A hardened and polished steel worm closes a gripper's two fingers through a wheel on either side. The worm has one right-handed start, an axial pitch of 3.14 mm and a pitch diameter of 12.9; its axis passes 20 mm from the wheel's. The wheel sits in a link's slot, 6.2 mm wide and closed by a web 15.5 mm from the axis, on a Ø4 pin, and is keyed by a Ø3 dowel 8 mm out. Left and right wheels are to be the same part, though one must mesh half a tooth on from the other. The link swings 48° under up to 2 N m, greased. Four per gripper pair add up to 2,000 a year.

A pitch of 3.14 mm is module 1, and 20 mm between the axes leaves room for 27 teeth on a pitch circle of 27.1. Over the tips that is Ø29.1, which clears the web by about 1 mm.

Against hard, polished steel I want a softer partner that slides well and beds in: phosphor bronze. The blank is turned and reamed, then hobbed on its bore, straight through with the worm's 4.4° of helix. Contact therefore starts at the middle of the 6 mm width and spreads when the gripper is run in under load. At 2 N m the teeth carry 2 / 0.0135 = 148 N.

There are two dowel holes, opposite each other. With an odd number of teeth, half a turn is 13½ of them, so using the second hole sets the other side's wheel half a tooth on.

The part in CadQuery (millimetres):

```python
"""Worm wheel. Hobbed straight through. Each gripper is run in under load and greased anew: the hard worm beds a seat 0.05 deep and 2.7 long, which bears 1 N m at 400 MPa and the full 2 N m at 570."""

import math
import cadquery as cq

TONGUE_T = 6
PIVOT_D = 4
WHEEL_DOWEL_R = 8
GEAR_MODULE = 1
WHEEL_TEETH = 27
WORM_PITCH_D = 12.9
BACKLASH = 0.12
WORM_LEAD, WORM_HELIX = math.pi * GEAR_MODULE, math.degrees(math.atan(GEAR_MODULE / WORM_PITCH_D))


def polar(r, angle):
    return r * math.cos(math.radians(angle)), r * math.sin(math.radians(angle))


WHEEL_PITCH_D = WHEEL_TEETH * GEAR_MODULE / math.cos(math.radians(WORM_HELIX))


def wheel_section(z):
    """Involute teeth, one of them on +x at z = 0."""
    pitch, twist = WHEEL_PITCH_D / 2, math.degrees(2 * z * math.tan(math.radians(WORM_HELIX)) / WHEEL_PITCH_D)
    base, root, tip = pitch * math.cos(math.radians(20)), pitch - 1.25 * GEAR_MODULE, pitch + GEAR_MODULE
    involute = lambda r: math.tan(math.acos(base / r)) - math.acos(base / r)
    half = lambda r: math.degrees((WORM_LEAD / 2 - BACKLASH) / WHEEL_PITCH_D + involute(pitch) - involute(max(r, base)))
    section = cq.Workplane("XY", origin=(0, 0, z)).moveTo(*polar(root, twist - half(root)))
    for k in range(WHEEL_TEETH):
        a = twist + 360 * k / WHEEL_TEETH
        section = (
            section.threePointArc(polar(pitch, a - half(pitch)), polar(tip, a - half(tip)))
            .lineTo(*polar(tip, a + half(tip)))
            .threePointArc(polar(pitch, a + half(pitch)), polar(root, a + half(root)))
        )
        if k < WHEEL_TEETH - 1:
            section = section.lineTo(*polar(root, a + 360 / WHEEL_TEETH - half(root)))
    return section.close().val()


blank = cq.Solid.makeLoft([wheel_section(-TONGUE_T / 2), wheel_section(TONGUE_T / 2)], True)

# The second dowel hole sets the other side's wheel half a tooth on.
wheel = (
    cq.Workplane(obj=blank)
    .faces(">Z")
    .workplane(origin=(0, 0, 0))
    .hole(PIVOT_D)
    .pushPoints([(WHEEL_DOWEL_R, 0), (-WHEEL_DOWEL_R, 0)])
    .hole(3)
)

result = wheel
```
